A friction hinge is clamped by a nut on its pin. This washer lies between the disc springs and a bronze friction washer, and must turn with the pin so that the movement never reaches the nut.

Interfaces along the pin:
- Pin journal: 7.9 mm diameter with two flats 6.2 mm apart. It ends 2.0 mm beyond the bronze washer's face; past that the pin is thinner.
- Bronze washer: 8 x 15 mm, greased, bearing on one face.
- Disc springs: 15 mm outside, pressing on the other face at their outer rim with 2,300 N.
- Friction torque on the washer: 2.1 N m, reversing each time the screen is moved.

Indoor use, lightly greased. Two a console, so 6,000 a year.

The flats must pass 2.1 N m through a very short engagement. They touch near their edges, about 4.9 mm apart, so each edge carries 2,100 / 4.9 = 430 N over 2 mm of pin. That calls for C45, quenched and tempered.

I make the washer 2.5 mm thick. The journal then ends 0.5 mm inside it, so the springs seat on the washer and never on the journal's end. The outside is 15 mm, to support both the bronze washer and the springs' rim.

The hole copies the pin's shape at 8 mm across the round and 6.3 mm across the flats, 0.1 mm larger each way. At 6,000 a year, a two-station die that pierces and then blanks is worthwhile. Nickel plating protects the faces.

The model, in CadQuery:

```python
"""Keyed washer. Turns with the pin, so that the hinge doesn't work the nut loose"""

import cadquery as cq

EYE_R = 7.5
PIN_HOLE = 8
PIN_FLATS = 6.2
KEYED_T = 2.5
KEYED_HOLE = (PIN_HOLE, PIN_FLATS + 0.1)
KEYED_D = 2 * EYE_R


def double_d(d, flats, height):
    return (
        cq.Workplane("XY")
        .circle(d / 2)
        .extrude(height)
        .intersect(cq.Workplane("XY").rect(2 * d, flats).extrude(height))
    )


washer = (
    cq.Workplane("XY")
    .circle(KEYED_D / 2)
    .extrude(KEYED_T)
    .cut(double_d(*KEYED_HOLE, KEYED_T))
)

result = washer
```
